Two 8 mm aluminium plates form each axle tower of a cart, and their facing sides must be held 34 mm apart wherever a screw draws them together. An M5 screw passes through plates and spacer on one axis and clamps with about 5 kN. The closest two screws are 22 mm apart, and a window in the plates begins 15 mm from the lowest screw's axis. Five go into each cart, 200 a year, in damp air.

This is a compression sleeve, so what matters is its length, its square ends and the area under them. I turn it from 6061-T6 bar, the same metal as the plates.

The bore is 5.5 mm, free on the M5 screw. An outside diameter of 16 mm leaves 6 mm between the two closest spacers and keeps the whole end face 7 mm clear of the window. With 0.4 mm chamfers on all edges, the face runs from 6.3 to 15.2 mm across, about 150 mm². The 5 kN clamp then presses with 33 MPa, far below what either aluminium part bears. The chamfers also keep a burr from holding the plates apart.

Length is 34 mm, and all spacers of one tower should come from one bar setting, so that the plates stay parallel.

CAD program (CadQuery, mm):

```python
"""Bulkhead spacer."""

import cadquery as cq

BULKHEAD_T, TOWER_HALF = 8, 25
CLEAR = {2: 2.4, 2.5: 2.9, 3: 3.4, 4: 4.5, 5: 5.5, 6: 6.6}


def sleeve(bore, outside, z0, z1, edge=0):
    body = (
        cq.Workplane("XY", origin=(0, 0, z0))
        .circle(outside / 2)
        .circle(bore / 2)
        .extrude(z1 - z0)
    )
    return body.faces("<Z or >Z").edges().chamfer(edge) if edge else body


def make_bulkhead_spacer():
    return sleeve(CLEAR[5], 16, 0, 2 * (TOWER_HALF - BULKHEAD_T), 0.4)


result = make_bulkhead_spacer()
```
